At a robot's elbow, a shaft of 105 mm turns in a fixed drum at up to 170° a second. Grease must stay in, and the reducer's screws must be hidden.

Datum: the drum's face, on the shaft's axis.
- The drum's bore is 149 mm, with an O-ring at its mouth reaching 154.4 mm; its face is 189 mm across.
- Lip seal: 105 × 125 × 12 mm.
- Reducer screw heads reach 72.5 mm radius and stop 5 mm below the face; inside them the reducer's case, 124 mm across, stops 4 mm below it.
- M4 threads on a 178 mm circle, every 36° from 30°, but none at 66° and 102°.
- The moving arm, with a round end of 73 mm radius about the axis, passes 11 mm above the face; a wall begins 83.5 mm from the axis, at 90°.
- It must come off without prying, and show a zero mark at 150°.

There is no load but the seal's friction. 300 a year.

The seal must run true to the shaft, so the spigot that centres the ring and the seat that holds the seal are turned in one chucking. Aluminium 6061-T6 cuts fast and is strong enough, since nothing loads the ring; it is painted afterwards.

The spigot is 148.8 mm across, 0.2 mm under the bore. Its end is only a rim 1.6 mm thick, with an inner radius of 72.8 mm, which passes the screw heads by 0.3 mm. The seal's seat is 12 mm deep and ends in a 1 mm shoulder on the outside. It reaches 3 mm into the drum, 1 mm short of the reducer's case.

The ring stands 10 mm above the drum and leaves 1 mm to the arm. A flat at 82 mm clears the wall. Eight sunk M4 heads hold it down, and two tapped M4 holes push it off again. The zero mark is a milled groove 2 mm wide.

CAD program (build123d, mm):

```python
"""J3 seal ring."""

import math
from collections import namedtuple
from build123d import *

UP = (0, 0, 1)
FAR = (0, 1, 0)
PITCH = {3: 0.5, 4: 0.7, 5: 0.8, 6: 1, 8: 1.25, 10: 1.5, 12: 1.75, 14: 2}
CLEAR = {3: 3.4, 4: 4.5, 5: 5.5, 6: 6.6, 8: 9, 10: 11, 14: 15, 16: 18}
LEAD_IN = 0.5
GLAND_WIDE = 2.7
DRILL_POINT, MARK_W = 140, 2  # point angle; width of the zero marks
Cuts = namedtuple("Cuts", "name kind d depth way spots above pitch", defaults=(0, None))


def turned(x, y, angle):
    c, s = math.cos(math.radians(angle)), math.sin(math.radians(angle))
    return x * c - y * s, x * s + y * c


def ring(pcd, count, start=0, centre=(0, 0), skip=()):
    points = [turned(pcd / 2, 0, start + 360 * k / count) for k in range(count) if k not in skip]
    return [(centre[0] + u, centre[1] + v) for u, v in points]


def grid(us, vs):
    return [(u, v) for u in us for v in vs]


def on_z(z, points=((0, 0),)):
    return [(x, y, z) for x, y in points]


def seat(origin, way, turn=0):
    """A place whose z points along way."""
    across = Vector(0, 1, 0) if abs(way[0]) > 0.99 else Vector(1, 0, 0) - Vector(way) * way[0]
    return Plane(origin, x_dir=across, z_dir=way).location * Rot(0, 0, turn)


def named(*cuts):
    return {cut.name: cut for cut in cuts}


def zero_mark(face, inner, rim, deep):
    """A flat for the groove that runs along the face's x, from the radius inner out through the rim."""
    return Plane(face).offset(-deep), [(inner, -MARK_W / 2, 0.95), (rim + 3, -MARK_W / 2), (rim + 3, MARK_W / 2), (inner, MARK_W / 2, 0.95)], deep


Cycloid = namedtuple("Cycloid", "ratio out pilot od hole pcd count screw front flange seat back length bolt bolts")
CYCLOID_3 = Cycloid(105, 105, 124, 145, 34, 135, 16, 6, 18, 25, 38, 54, 65, 10, grid((-30, 30), (-20, 20)) + grid((-33, 33), (0,)))
SEALS = {"J1": (58, 72, 8), "J2": (135, 160, 12), "J3": (105, 125, 12), "J6": (55, 68, 8), "Cross": (12, 22, 7)}
RING_T = 10
RING_SPIGOT, RING_RIM, RING_PLAY = 6, 1.6, 0.2  # a seal ring's spigot is a thin rim that passes the heads of the case screws
ARM_W = 146
DRUM_3_R = 96
RING_3_FLAT = 82
RING_3_SCREWS, RING_3_JACKS = ring(178, 10, 30, skip=(1, 2)), ring(164, 2, -24)


def outline(points):
    """A sketch through (u, v) corners; a third number rounds that corner."""
    with BuildSketch() as sketch:
        Polygon(*[p[:2] for p in points], align=None)
        for u, v, radius in [p for p in points if len(p) == 3]:
            fillet(sketch.vertices().sort_by_distance((u, v, 0))[0], radius)
    return sketch.sketch


def panel(u0, u1, v0, v1, radius=0):
    return [(u, v, radius) if radius else (u, v) for u, v in ((u0, v0), (u1, v0), (u1, v1), (u0, v1))]


def spun(profile):
    """The solid that an (r, z) outline sweeps about z."""
    with BuildPart() as part:
        revolve(Plane.XZ * outline(profile), Axis.Z)
    return part.part


def broken(profile):
    """A turned (r, z) outline in which a third number chamfers that corner."""
    points = []
    for before, corner, after in zip(profile[-1:] + profile, profile, profile[1:] + profile):
        for other in (before, after) if len(corner) == 3 else (None,):
            share = corner[2] / math.dist(corner[:2], other[:2]) if other else 0
            points.append(tuple(c + (o - c) * share for c, o in zip(corner[:2], (other or corner)[:2])))
    return points


def prism(sketch, plane, start, end):
    with BuildPart() as part:
        extrude(plane.offset(start) * sketch, end - start, dir=plane.z_dir)
    return part.part


def hole_sizes(cut):
    """Drill diameter, depth of its full diameter, and depth of the tap or reamer."""
    pitch = cut.pitch or PITCH.get(cut.d, 0)
    if cut.kind == "tap":
        return cut.d - pitch, cut.depth + 2 * pitch, cut.depth
    if cut.kind == "tap through":
        return cut.d - pitch, cut.depth + 4 * pitch, cut.depth + 2.2 * pitch
    if cut.kind == "ream":
        return cut.d - 0.2, cut.depth + 1, cut.depth
    return cut.d, cut.depth, 0


def machined(cuts):
    """Takes the cuts out of the part that is being built."""
    for cut in cuts.values():
        r = cut.d / 2
        if cut.kind == "groove":
            add(seat(*cut.spots, cut.way) * spun(panel(r, r + GLAND_WIDE, -cut.depth, 0)), mode=Mode.SUBTRACT)
            continue
        if cut.kind in ("spot", "face"):
            wall = [(r, cut.above), (r, -cut.depth), (0, -cut.depth)]
        elif cut.kind == "seat":
            wall = [(r + LEAD_IN + cut.above, cut.above), (r, -LEAD_IN), (r, -cut.depth), (0, -cut.depth)]
        else:
            drill, deep, sized = hole_sizes(cut)
            step = [(r, -sized), (drill / 2, -sized)] if sized else []
            wall = [(r, cut.above), *step, (drill / 2, -deep), (0, -deep - drill / 2 / math.tan(math.radians(DRILL_POINT / 2)))]
        tool = spun([(0, cut.above), *wall][::-1])
        add([seat(spot, cut.way) * tool for spot in cut.spots], mode=Mode.SUBTRACT)


def faced(flats):
    """Takes milled flats out of the part that is being built."""
    for plane, points, height in flats.values():
        add(prism(outline(points), plane, 0, height), mode=Mode.SUBTRACT)


def ring_profile(unit, seal, radius):
    """A seal ring: spigot and seal seat toward the drum, a shoulder for the seal outside."""
    spigot, lip = (unit.od + 4 - RING_PLAY) / 2, seal[2] - 3
    return [(seal[1] / 2, -3, 0.5), (spigot - RING_RIM, -3), (spigot - RING_RIM, -RING_SPIGOT), (spigot, -RING_SPIGOT, 0.5), (spigot, 0),
            (radius - 1.5, 0, 0.5), (radius - 1.5, RING_T, 2), (seal[1] / 2 - 3, RING_T, 0.3), (seal[1] / 2 - 3, lip), (seal[1] / 2, lip)]


def ring_cuts(screws, jacks):
    return named(Cuts("heads", "spot", 7.5, 4.5, UP, on_z(RING_T, screws)), Cuts("screw holes", "drill", CLEAR[4], RING_T - 3.5, UP, on_z(RING_T - 4.5, screws)),
                 Cuts("jacking holes", "tap through", 4, RING_T, UP, on_z(RING_T, jacks)))


RING_3_PROFILE, RING_3_CUTS = ring_profile(CYCLOID_3, SEALS["J3"], DRUM_3_R), ring_cuts(RING_3_SCREWS, RING_3_JACKS)
J3_MARK_ANGLE = 150  # the ring's mark meets the arm's with the arm upright and the forearm level
RING_3_FLATS = {"flat under the elbow box": (Plane((0, RING_3_FLAT, 0), (1, 0, 0), FAR), panel(-66, 66, -RING_T - 1, 1), 15),
                "J3 zero mark": zero_mark(seat((0, 0, RING_T), UP, J3_MARK_ANGLE), ARM_W / 2 - 4, DRUM_3_R, 0.5)}
profile = RING_3_PROFILE
cuts = RING_3_CUTS
flats = RING_3_FLATS
key_seats = ()

with BuildPart() as part:
    revolve(Plane.XZ * outline(broken(profile)), Axis.Z)
    for key in key_seats:
        with BuildSketch(Plane.YZ.offset(key.floor)):
            with Locations((0, key.z)):
                SlotOverall(key.long, key.wide, rotation=90)
        extrude(amount=key.crown - key.floor, mode=Mode.SUBTRACT)
    faced(flats or {})
    machined(cuts or {})

result = part.part
```
